This part is the open foot of a bench-top vacuum bell. It stands on a flat baseplate and carries a glass tube. Heights are from its top face.

- Glass: 169.5 mm outside at its end, 156 mm bore. The end stands 2.4 mm below the top face and must not touch metal.
- Seals as fitted: 5 mm cord on 158 mm bore under the glass, squeezed 20 to 25%; 3 mm cord around the glass, squeezed 10 to 15%.
- Baseplate seal: 170 mm bore, 5 mm cord. It must stay in when the bell is lifted.
- Four rods at 90 degrees on a 196 mm circle, each with an M5 foot 7 mm long and a 6.35 mm shoulder that seats on the top face. Pull 0.6 kN each.
- Samples 135 mm wide pass through.
- Flat baseplate, 230 mm or more across. Vacuum inside, room air outside.
- 50 a year.

The ring has to hold seals on both faces, so their depths set its thickness. I cut the blank from 304 plate, turn both sides to 12.7 mm and mill the grooves and holes.

On top, a 174.7 mm recess, 3 mm deep, leaves 2.6 mm around the glass and squeezes the 3 mm cord 13%. The groove in its floor is 3.3 mm deep. With the glass 0.6 mm above that floor, the 5 mm cord is squeezed to 3.9 mm, or 22%.

Below is a 60 degree dovetail, 3.9 mm deep. Its 4.5 mm mouth is narrower than the cord and keeps the seal in. An 8.8 mm hole lets the cutter in and stays within the 9 mm groove floor. Between the grooves 2.5 mm of steel remains.

The M5 holes are blind and leave a 2.9 mm floor. The bore is 153 mm and the outside 210 mm.

The part in build123d (millimetres):

```python
"""Base ring. Here z = 0 is the underside, on the baseplate's side; the top face is at z = PLATE_T."""

from build123d import *

BASE_SEAL = (170, 5)  # squeezed on the user's baseplate once the bell is pumped down
GLASS_SEAL = (158, 5)  # as fitted
EDGE = 0.5
PLATE_T = 12.7
RING_D = 210
RING_BORE = 153
RECESS_D, RECESS_H = 174.7, 3  # takes the end of the glass and the 3 mm cord around it
RECESS_LEAD_D, RECESS_LEAD_H = 175.5, 0.7
GLASS_GROOVE_W, GLASS_GROOVE_H = 6.4, 3.3
DOVETAIL_W, DOVETAIL_H, DOVETAIL_ANGLE = 9, 3.9, 60  # keeps the baseplate seal in
DROP_HOLE_D = 8.8  # way in for the dovetail cutter, narrower than the groove's floor
ROD_N = 4
ROD_CIRCLE = 196
FOOT_THREAD = 5
FOOT_PITCH = 0.8
ROD_TAP_H, ROD_DRILL_H = 8.4, 9.8
CUT = Mode.SUBTRACT


def disc(d, z0, z1, mode=Mode.ADD):
    with Locations((0, 0, (z0 + z1) / 2)):
        Cylinder(d / 2, z1 - z0, mode=mode)


def taper(d0, d1, z0, z1, mode=Mode.ADD):
    with Locations((0, 0, (z0 + z1) / 2)):
        Cone(d0 / 2, d1 / 2, z1 - z0, mode=mode)


def rims(piece, d):
    """The round edges of that diameter, lowest first."""
    return piece.edges().filter_by(GeomType.CIRCLE).filter_by(lambda e: abs(2 * e.radius - d) < 0.001).sort_by(Axis.Z)


def rod_places():
    return PolarLocations(ROD_CIRCLE / 2, ROD_N)


def annulus(bore, width):
    Circle(bore / 2 + width)
    Circle(bore / 2, mode=CUT)


track = sum(BASE_SEAL) / 2
with BuildPart() as ring:
    with BuildSketch():
        annulus(RING_BORE, (RING_D - RING_BORE) / 2)
    extrude(amount=PLATE_T)
    disc(RECESS_D, PLATE_T - RECESS_H, PLATE_T, CUT)
    taper(RECESS_D, RECESS_LEAD_D, PLATE_T - RECESS_LEAD_H, PLATE_T, CUT)
    chamfer(rims(ring, RING_D) + rims(ring, RING_BORE), EDGE)
    with BuildSketch(Plane.XY.offset(PLATE_T - RECESS_H)):
        annulus(GLASS_SEAL[0], GLASS_GROOVE_W)
    extrude(amount=-GLASS_GROOVE_H, mode=CUT)
    with BuildSketch(Plane.XZ):
        with Locations((track, DOVETAIL_H / 2)):
            Trapezoid(DOVETAIL_W, DOVETAIL_H, DOVETAIL_ANGLE, rotation=180)
    revolve(axis=Axis.Z, mode=CUT)
    with Locations((track, 0)):
        disc(DROP_HOLE_D, 0, DOVETAIL_H, CUT)
    with rod_places():
        disc(FOOT_THREAD, PLATE_T - ROD_TAP_H, PLATE_T, CUT)
        disc(FOOT_THREAD - FOOT_PITCH, PLATE_T - ROD_DRILL_H, PLATE_T, CUT)

result = ring.part
```
